A drone's camera fork tilts from level to 45° up at the front of the frame. This bracket carries it between the two centre plates and must hold any angle.

Datum: middle of the tilt axis; y points rearward, z up.
- The plates' inner faces are at z = ±20. M3 screws enter 4 mm from both, at x = ±10, y = 9.
- The fork's two hubs have 4.5 mm radius and stand 9 mm apart. They turn with a 3 mm pin.
- A bar joins the hubs underneath, 5.1 mm from the axis.
- The fork's stops need a flat face at y = 5, across x = ±9: from z = −7.5 to −5.1 when level, and from 3 to 7.5 at full tilt.
- The camera's body swings no closer than 10 mm to the axis.
- Camera: 50 g, 18.5 mm ahead of the axis.

Outdoors; 300 a year.

Columns, a cross wall and a tongue in one piece would be awkward to machine, and 300 a year does not justify a mould. It is printed in PA12 powder. Threads go into metal inserts, since plastic ones would wear.

Two 8 mm columns span the 40 mm gap, with an insert at each end. Their fronts lie at y = 5, level with the cross wall, which is 4.5 mm thick and 18 mm high. That wall is the face for both stops.

From it a tongue 8.2 mm wide reaches between the hubs, with 0.4 mm free each side. The pin turns in a 3.3 mm hole. Above it, an insert takes a set screw that presses on the pin. The camera needs only 0.05 × 9.81 × 18.5 = 9 N mm, and the screw, tightened to 0.15 N m on top of what its nylon patch takes, presses with about 250 N, which gives about 110 N mm. The nose round this insert reaches 5 mm forward and 7 mm up, inside the camera's 10 mm swing.

The model, in CadQuery:

```python
"""Fork bracket. Its two columns are screwed to both plates, through inserts. A set screw in its tongue bears on the fork's pin."""

import cadquery as cq

PLATE_SPACER_L = 40
FRONT_POST_X, FRONT_POST_Y = 10, -126.5
TILT_Y = -135.5
FORK_HUB_R = 4.5
FORK_GAP = 9
FORK_PLAY = 0.4
PIN_RUN_D = 3.3
COLUMN_D, COLUMN_HOLE_L, WEB_T, WEB_H = 8, 5.5, 4.5, 18
TONGUE_W = FORK_GAP - 2 * FORK_PLAY
TONGUE_TOP, BEAK, BEAK_CORNER = 7, 5, 2
HEEL_Y = FRONT_POST_Y - TILT_Y - COLUMN_D / 2
INSERT_D = 4


def both_sides(x, y):
    return [(x, y), (-x, y)]


COLUMNS = both_sides(FRONT_POST_X, FRONT_POST_Y - TILT_Y)  # from the tilt axis; FRONT_POST_Y and TILT_Y are from the frame's centre

columns = (
    cq.Workplane("XY")
    .workplane(offset=-PLATE_SPACER_L / 2)
    .pushPoints(COLUMNS)
    .circle(COLUMN_D / 2)
    .extrude(PLATE_SPACER_L)
)
web = cq.Workplane("XY", origin=(0, HEEL_Y, 0)).box(2 * FRONT_POST_X, WEB_T, WEB_H, centered=(True, False, True))

hub = cq.Workplane("YZ").workplane(offset=-TONGUE_W / 2).circle(FORK_HUB_R).extrude(TONGUE_W)
tongue = (
    cq.Workplane("YZ")
    .workplane(offset=-TONGUE_W / 2)
    .polyline([(0, -FORK_HUB_R), (HEEL_Y, -FORK_HUB_R), (HEEL_Y, TONGUE_TOP), (-BEAK, TONGUE_TOP), (-BEAK, 0), (0, 0)])
    .close()
    .extrude(TONGUE_W)
    .edges("|X and <Y and >Z")
    .fillet(BEAK_CORNER)
    .union(hub)
    .faces(">X")
    .workplane(origin=(0, 0, 0))
    .hole(PIN_RUN_D)
)

inserts = (
    cq.Workplane("XY")
    .workplane(offset=PLATE_SPACER_L / 2 - COLUMN_HOLE_L)
    .pushPoints(COLUMNS)
    .circle(INSERT_D / 2)
    .extrude(COLUMN_HOLE_L)
)
set_screw = cq.Workplane("XY").circle(INSERT_D / 2).extrude(TONGUE_TOP)

result = columns.union(web).union(tongue).cut(inserts).cut(inserts.mirror("XY")).cut(set_screw)
```
